A plastic cover closes each side of a robot's shoulder. It needs something firm to be screwed to, across the drive or the cable opening.

- Datum: the joint's axis and the outer face of the round flange under the cover.
- Flange: M8 screws on a 175 mm circle. Two opposite ones may hold this part as well; their heads are 13 mm across.
- Inside that circle a gear case 146 mm across stands 20 mm high on one side. On the other side cables come out of a 140 mm bore.
- The cover's inner face is 47.6 mm above the flange. Its two M5 screws lie 62 mm either side of the axis, in line with the two M8.
- Load: a hand leaning on the cover, 100 N at each screw, and the tug of a hose clip.
- Two per robot, 60 a year.

The cover needs two M5 threads 47.6 mm above a flange, with the middle kept free. A strip of 3 mm S235, 18 wide, bent to a hat does this in one piece, and the same part serves both sides.

The legs stand 148 mm apart inside, which clears the 146 mm gear case by 1 mm a side. The feet reach out to 194 mm overall and have 9 mm holes on 175 mm, so two flange screws hold the bridge and the flange needs no extra threads. The 13 mm heads lie flat, 1 mm clear of the bends.

Three millimetres is too thin for a good M5 thread, so the top has 8 mm holes for press-in nuts. A push of 100 N at each screw, 13.5 mm from the leg, gives about 90 N/mm² across the hole. The strip is laser-cut, bent, tumbled and zinc-plated.

The part in CadQuery (millimetres):

```python
"""Shoulder bridge."""

import cadquery as cq

CLEARANCE = {3: 3.4, 4: 4.5, 5: 5.5, 6: 6.6, 8: 9, 10: 11, 12: 14, 16: 18}


def row(pitch, count, centre=0):
    return [centre + pitch * (k - (count - 1) / 2) for k in range(count)]


FLANGE_SPAN = (28, 44)  # of the cycloidal reducer 40
SHOULDER_SIDE = 170
HUB_FACE = 76
SHOULDER_SEAT = HUB_FACE + FLANGE_SPAN[0]
SHOULDER_SCREWS = [(0, y) for y in row(124, 2)]
COVER_T = 2.4

# A hat-shaped strip under two flange screws, which takes a cover's screws.
BRIDGE_T, BRIDGE_W = 3, 18
SHEET_NUT_SHANK = 8
span = 148  # inside its legs
height = SHOULDER_SIDE - COVER_T - SHOULDER_SEAT - (FLANGE_SPAN[1] - FLANGE_SPAN[0])
length = 194
feet = 175
screw = 8

inner, outer, end = span / 2, span / 2 + BRIDGE_T, length / 2
section = [
    (-end, 0), (-inner, 0), (-inner, height - BRIDGE_T),
    (inner, height - BRIDGE_T), (inner, 0), (end, 0),
    (end, BRIDGE_T), (outer, BRIDGE_T), (outer, height),
    (-outer, height), (-outer, BRIDGE_T), (-end, BRIDGE_T),
]


def bends(levels):
    """Picks the sharp bend edges at the given levels, without the strip's ends."""
    return lambda e: abs(e.Center().y) < end - 1 and any(abs(e.Center().z - z) < 0.01 for z in levels)


hat = cq.Workplane("YZ").polyline(section).close().extrude(BRIDGE_W / 2, both=True)

# bent with an inside radius of one thickness
hat = hat.edges("|X").filter(bends((0, height))).fillet(2 * BRIDGE_T)
hat = hat.edges("|X").filter(bends((BRIDGE_T, height - BRIDGE_T))).fillet(BRIDGE_T)

hat = (
    hat.faces(">Z").workplane(origin=(0, 0, 0))
    .pushPoints([(0, y) for y in row(feet, 2)])
    .hole(CLEARANCE[screw])
)
hat = (
    hat.faces(">Z").workplane(origin=(0, 0, 0))
    .pushPoints(SHOULDER_SCREWS)
    .hole(SHEET_NUT_SHANK)
)

result = hat
```
